Design the wheel that pushes 40 mm balls one by one from a downward inlet into a rising tube. Datum: the wheel's axis and the plane of the balls' centres.

The inlet's centre line passes 74 mm from the axis. Fixed ribs, 7 mm either side of the plane, lift the balls out after the lowest point. Other walls come within 77 mm of the axis.

A gearmotor drives the wheel through a 14 mm hexagon, which lies 1.5 to 11.5 mm from the plane and must plug in blind. From the other side an 8 mm shaft reaches the plane, with a 2 mm cross hole 7.7 mm from it. A bush flange, 16 mm across, faces the wheel 10 mm from the plane on that side. A bevel gear on the same side comes within 70 mm of the axis and 6.5 mm of the plane.

The shaft drives a sweep that turns three times per wheel turn, and two balls must leave in each sweep turn. Torque is 0.69 N m, and 1.2 N m in a stall. Yearly need: 3,000.

Three sweep turns at two balls each make six balls per turn, so the wheel has six pockets on the 74 mm radius. At 150 mm diameter the pockets are half open, and the ribs can lift the balls out sideways. Each pocket is 43 mm wide at its narrowest, 3 mm more than a ball. The wheel is 11 mm thick, which leaves 1.5 mm to each rib and 1 mm to the bevel gear.

Acetal slides well on balls and on the bush, and moulding forms the pockets at no extra work. The disc is hollowed to a 3 mm web with 2.5 mm walls and six 2 mm ribs.

The hexagonal socket tapers and keeps at least 0.25 mm of play, so the motor plugs in blind. The hub on the other side ends 0.2 mm from the bush. It is reamed to 8.03 mm and cross-drilled for a 2 mm pin. If the whole stall torque went through that pin, it would press on the hub with about 18 MPa, which acetal bears.

The part in OpenSCAD (millimetres):

```openscad
// Delivery wheel. Six pockets; its hub is pinned to the wheel shaft, and the gearmotor's hexagon plugs into it.

$fn = 96;
RIM_FN = 360;
eps = 0.01;

WALL = 2.5;
DRAFT = 1.0;
FINE_DRAFT = 0.6;  // hubs, shaft bore and hexagonal socket
TUBE_BORE = 43;
INLET_Y = -170;
WHEEL_AT = [-96, 201];
PITCH_R = WHEEL_AT[0] - INLET_Y;
WHEEL_D = 150;
WHEEL_WIDTH = 11;
POCKETS = 6;
WHEEL_SHAFT_D = 8;
WHEEL_BOSS_X = [-26.5, -12];
HEX_FLATS = 14;
HUB_PLAY = 0.03;
PIN_D = 2;
BUSH_FLANGE = 2;

WHEEL_HUB_X = [WHEEL_BOSS_X[1] + BUSH_FLANGE + 0.2, 10.5];
WHEEL_PIN_X = -7.7;
SHAFT_DEPTH = 11;
PIN_DEPTH = 16;

back = -WHEEL_WIDTH / 2;
face = WHEEL_WIDTH / 2;

// A round of diameter d at z0 that narrows by draft toward z1; lead extends it backward from z0.
module cone(d, z0, z1, draft = FINE_DRAFT, lead = 0) {
    h = abs(z1 - z0);
    translate([0, 0, z0])
        rotate([z1 < z0 ? 180 : 0, 0, 0])
            translate([0, 0, -lead])
                cylinder(h = h + lead, r1 = d / 2 + lead * tan(draft), r2 = d / 2 - h * tan(draft));
}

module at_pockets() {
    for (k = [0 : POCKETS - 1])
        rotate([0, 0, k * 360 / POCKETS])
            translate([PITCH_R, 0, 0])
                children();
}

// The hollow between the rim and the pocket walls.
module room() {
    difference() {
        cone(WHEEL_D - 2 * WALL, face, back + 3, DRAFT, lead = eps, $fn = RIM_FN);
        at_pockets()
            cone(TUBE_BORE + 2 * WALL + 0.4, back, face + 1, DRAFT);
    }
}

// A radial strip, narrowing toward the face.
module rib(r0, r1, width, z0, z1) {
    top = width / 2 - (z1 - z0) * tan(DRAFT);
    translate([r0, 0, 0])
        rotate([90, 0, 90])
            linear_extrude(r1 - r0)
                polygon([[-width / 2, z0], [width / 2, z0], [top, z1], [-top, z1]]);
}

// A hexagonal socket, flats across at z0, narrowing down to z1.
module socket(flats, z0, z1) {
    bottom = flats - 2 * (z0 - z1) * tan(FINE_DRAFT);
    top = flats + 2 * eps * tan(FINE_DRAFT);
    translate([0, 0, z1])
        rotate([0, 0, 30])
            cylinder(h = z0 - z1 + eps, d1 = bottom / cos(30), d2 = top / cos(30), $fn = 6);
}

difference() {
    union() {
        difference() {
            cone(WHEEL_D, back, face, DRAFT, $fn = RIM_FN);
            at_pockets()
                cone(TUBE_BORE + 0.4, face, back - eps, DRAFT, lead = eps);
            room();
        }
        for (k = [0 : POCKETS - 1])
            rotate([0, 0, k * 360 / POCKETS])
                rib(5, PITCH_R - TUBE_BORE / 2 - 1, 2, back + 1, face - 1);
        cone(HEX_FLATS + 7, back, WHEEL_HUB_X[1]);
        cone(15, back + 1, WHEEL_HUB_X[0]);
    }
    socket(HEX_FLATS + 0.45, WHEEL_HUB_X[1], back + 3);

    // shaft bore
    translate([0, 0, WHEEL_HUB_X[0] - 1])
        cylinder(h = SHAFT_DEPTH + 1, d = WHEEL_SHAFT_D + HUB_PLAY);

    // pin hole
    translate([0, 0, WHEEL_PIN_X])
        rotate([90, 0, 0])
            cylinder(h = PIN_DEPTH + 1, d = PIN_D, center = true);
}
```
